The cast base of our robot arm has a service hatch at the back, 156 × 124 mm with 12 mm corner radii. A flat steel cover closes it. Round the hatch, and centred on it, the base has a milled bed of 169 × 137 mm with 18 mm corners, 1.4 mm deep. The cover's screws all lie outside that bed and pull it down metal to metal, so the bed's depth is all the height you get.

Please design the seal. It has to keep coolant mist, oil and fine chips out of the cable room; there is no pressure and no jet. The cover comes off for service, and the seal should come away with it in one piece. We need 100 a year.

The cover stops on metal, so the seal only has to fill 1.4 mm and push back gently. A solid rubber sheet would need far more force than a thin cover can give between its screws. I take closed-cell NBR foam, which stands oil and doesn't soak it up, 2 mm thick. Closed to 1.4 mm it is squeezed by 30%.

The outline is 168 × 136 mm with 18 mm corners, which leaves 0.5 mm to the bed all round. The window equals the hatch, 156 × 124 with 12 mm corners, so the frame is 6 mm wide everywhere, corners included, and nothing hangs into the opening.

It is cut from self-adhesive sheet with the knife of a flatbed cutter. It must not go under a laser: closed-cell NBR foam is mostly blended with PVC, which then gives off hydrogen chloride, a poison that also eats the machine. A cutting die wouldn't pay at 100 a year, and the adhesive keeps the frame on the cover when that is taken off.

The part in CadQuery (millimetres):

```python
"""Rear gasket."""

import cadquery as cq

GASKET_T = 2
HATCH = (156, 124)
REAR_GASKET = (168, 136)

outside = cq.Workplane("XY").rect(*REAR_GASKET).extrude(GASKET_T).edges("|Z").fillet(18)
window = cq.Workplane("XY").rect(*HATCH).extrude(GASKET_T).edges("|Z").fillet(12)

result = outside.cut(window)
```
